This part keeps loose goods from spilling over the edge of a conveyor belt. Five equal lengths, joined end to end, ring the belt along each edge; design the first, which starts 7,866 mm along from the belt's splice. The next length starts with the profile you choose here.

Heights are from the belt's underside. The loop is 12,000 mm round there, and its neutral line lies at 0.75 mm. The face you stand on is at 2.3 mm, the top of a 0.8 mm TPU cover. Goods reach 17.3 mm and push sideways with about 3 N per metre; a hopper lip passes at 25 mm. Across the belt you have 27 mm.

The belt runs round 100 mm pulleys and is stored coiled, with folds down to 17 mm inside radius; the coil's line comes as a table of corners. Fines may not pass underneath. Service is 0 to 60 °C. Our machines take stock up to 6,000 mm long. We need 400 a year.

Bending decides the form. On the pulley the top of a 20 mm wall runs at 72 mm radius and the neutral line at 50.75 mm, so a straight wall would stretch by 42%. A strip on edge, folded into waves, opens instead.

The strip is TPU, 20 × 1.5 mm, the cover's own polymer, so its root can be welded in all along. It sinks 0.3 mm, which puts the top at 22.0 mm, under the hopper lip.

The ring has 530 waves at 22.65 mm pitch, so this fifth has 106 whole ones. Each is 22 mm wide and holds 54 mm of strip; the pulley needs 32 mm at the top and the tightest stored fold about 50 mm. The length takes about 5.7 m of strip on a straight run, under the 6,000 mm limit.

The tail steps over by one wall thickness and nests in the next length's first crest, along one flank and 120 degrees of the crest. That gives about 19 mm to weld. Where the coil bends, the root rises and sinks with the cover.

The model, in CadQuery:

```python
"""Sidewall A, drawn as it lies in the stored coil.

x and y are those of the table of corners, whose line runs midway between the two facing undersides;
heights above the underside are square to that line. z runs across the belt, from the middle of the waves.
"""

import math
import cadquery as cq

LENGTH = 12000  # endless, round the underside
CARCASS = 1.5  # two polyester plies, which the mill impregnates and bonds flat with polyurethane
COVER = 0.8  # takes the walls' welds
BASE = CARCASS + COVER
WALL_HEIGHT = 20
WALL = 1.5
WAVES = 530
PITCH = (LENGTH + math.pi * CARCASS) / WAVES  # along the middle of the carcass, which keeps its length in a bend
WAVE_WIDTH = 22
FLANK = WAVE_WIDTH - WALL - PITCH / 2  # a wave holds 54 of strip, of which its top needs 32 on a 100 pulley
MELT = 0.3  # the root sinks into the cover as it is welded
WALL_LENGTHS = "ABCDE"
FIRST_LAP = 7866  # along the belt from the splice
LAP_ANGLE = 120  # a lap takes one flank and so much of a crest, 19 in all
LIFT, MOST_LIFT = 0.6, 0.2  # the flanks take this share of the sag, and so much at most
MOST_SAG, ARCH = 0.25, 1.3  # over more than this a crest arches, and its middle corner rises by so many sags
RIGHTING = 1  # a flank rises or sinks so far for each radian of its lean, which stands the next ones upright
RUN_GAP = 0.4
COIL = [
    (-63, 230, 44), (-105, 299, 44), (-58, 333, 64), (4, 340, 180), (110, 312, 68), (67, 189, 77),
    (-25, 180, 265), (-109, 192, 84), (-155, 326, 90), (-52, 388, 140), (94, 374, 120), (143, 277, 85),
    (108, 152, 115), (-28, 131, 340), (-124, 151, 78), (-179, 229, 205), (-186, 341, 105), (-87, 438, 190),
    (123, 417, 170), (192, 284, 130), (144, 109, 160), (-22, 87, 445), (-148, 104, 135), (-211, 194, 245),
    (-244, 342, 140), (-111, 487, 240), (152, 460, 220), (241, 290, 160), (194, 120, 185), (73, 46, 240),
    (-154, 45, 200), (-250, 162, 185), (-293, 350, 170), (-131, 545, 295), (167, 498, 265), (294, 310, 210),
    (230, 77, 220), (72, 0, 175), (-164, 0, 205), (-267, 105, 250),
]
OUTER_FOLD = [(-297, 139, 375), (-350, 215, 33), (-322, 292, 17), (-300, 164, 160)]
INNER_FOLD = [(-16, 252, 46), (83, 388, 23), (43, 256, 48), (35, 232, 29), (-30, 228, 80)]
LOOP = COIL[-2:] + OUTER_FOLD + COIL[::-1] + INNER_FOLD + COIL[:-2]
SPLICE = -23  # x of its middle
ACROSS = cq.Vector(0, 0, 1)


class Bend:
    """The bend that leaves a point along a heading."""

    def __init__(self, start, heading, axis, angle, radius):
        self.start, self.heading, self.axis, self.angle, self.radius = start, heading, axis, angle, radius
        turn = math.radians(angle)
        inward = axis.cross(heading)
        self.end = start + inward * (radius * (1 - math.cos(turn))) + heading * (radius * math.sin(turn))


def rounded(before, corner, after, radius=None, reach=None):
    """The bend that rounds one corner of a line, by its radius or by its reach along each leg."""
    into, out = (corner - before).normalized(), (after - corner).normalized()
    angle = into.getAngle(out)
    slope = math.tan(angle / 2)
    radius = radius or reach / slope
    return Bend(corner - into * (radius * slope), into, into.cross(out).normalized(), math.degrees(angle), radius)


def line_through(start, bends, end):
    """Arcs, and the straights between them."""
    edges, at = [], start
    for bend in bends:
        if (bend.start - at).Length > 1e-6:
            edges.append(cq.Edge.makeLine(at, bend.start))
        edges.append(cq.Edge.makeTangentArc(bend.start, bend.heading, bend.end))
        at = bend.end
    if (end - at).Length > 1e-6:
        edges.append(cq.Edge.makeLine(at, end))
    return cq.Wire.assembleEdges(edges)


def belt_run(height):
    """Start, bends and end of the loop at a height above the underside."""
    corners, lift = [cq.Vector(x, y, 0) for x, y, _ in LOOP], RUN_GAP / 2 + height
    bends = [rounded(corners[i - 1], corners[i], corners[(i + 1) % len(LOOP)], radius)
             for i, (_, _, radius) in enumerate(LOOP)]
    # The coil takes its size from the belt's length
    arcs = sum(bend.radius * math.radians(bend.angle) for bend in bends)
    straights = sum((bend.start - bends[i - 1].end).Length for i, bend in enumerate(bends))
    fit = (LENGTH - math.pi * RUN_GAP) / (arcs + straights)
    bends = [Bend(bend.start * fit + ACROSS.cross(bend.heading) * lift, bend.heading, bend.axis, bend.angle,
                  bend.radius * fit - lift * bend.axis.z) for bend in bends]
    splice = cq.Vector(SPLICE, -lift, 0)
    return splice, bends, splice


def crest(start, over, end, heading):
    """The root from one flank to the next: a half circle, or three arcs that arch over a fold of the cover."""
    radius, up = (end - start).Length / 2, ACROSS.cross(end - start).normalized()
    sag = (over - start).dot(up)
    start, end = [point + heading * ((WAVE_WIDTH - WALL) / 2 - radius) for point in (start, end)]
    if sag < MOST_SAG:
        return [Bend(start, heading, heading.cross(end - start).normalized(), 180, radius)]
    reach, rise = radius * math.tan(math.radians(30)), sag * ARCH
    tip = (start + end) * 0.5 + up * rise + heading * (reach + math.sqrt(reach ** 2 - rise ** 2))
    corners = [start, start + heading * reach, tip, end + heading * reach, end]
    return [rounded(*corners[i:i + 3], reach=reach) for i in range(3)]


def half_waves(count):
    """So many from the first lap on, half a pitch apart: the way up each flank, and the bends of the crest that follows it.

    Round a bend of the belt the crests open into cones. Their tops keep their depth where a free strip
    would draw flatter, since the bender can't twist it
    """
    middle, halves = line_through(*belt_run(CARCASS / 2)), []
    shares = [(FIRST_LAP / PITCH + i / 4) / WAVES % 1 for i in range(2 * count + 2)]
    ups = [ACROSS.cross(middle.tangentAt(share)) for share in shares]
    welds = [middle.positionAt(share) + up * (BASE - MELT - CARCASS / 2) for share, up in zip(shares, ups)]
    start, flank = welds[0], ups[0]
    for over, place, beyond, up in zip(welds[1::2], welds[2::2], welds[3::2], ups[2::2]):
        place = place + up * min(LIFT * (place - (over + beyond) * 0.5).dot(up), MOST_LIFT)
        lean = (flank + up).dot((place - start).normalized())
        end = place - up * (RIGHTING * lean)
        halves.append((flank, crest(start, over, end, ACROSS * (-1) ** len(halves))))
        along = (end - start).normalized()
        start, flank = end, flank - along * (2 * flank.dot(along))
    return halves


def wall_run():
    """The plane of the length's head, and the bends of its root. Its tail steps on by one wall, into the next length's first crest."""
    halves = half_waves(2 * WAVES // len(WALL_LENGTHS) + 1)
    *bends, last = [bend for _, arcs in halves[:-1] for bend in arcs]
    last = Bend(last.start, last.heading, last.axis, 180, last.radius + WALL / 2)
    nest = halves[-1][1][0]
    lap = Bend(cq.Vector(last.end.x, last.end.y, nest.start.z), nest.heading, nest.axis, LAP_ANGLE, nest.radius - WALL)
    head = cq.Plane(origin=bends[0].start - ACROSS * FLANK, xDir=halves[0][0].cross(ACROSS), normal=ACROSS)
    return head, [*bends, last, lap]


def make_sidewall():
    """Keeps the goods on the belt; its waves open round a pulley."""
    head, bends = wall_run()
    root = line_through(head.origin, bends, bends[-1].end)
    return (
        cq.Workplane(head)
        .rect(WALL, WALL_HEIGHT, centered=(True, False))
        .sweep(root, transition="transformed", clean=False)
    )


result = make_sidewall()
```
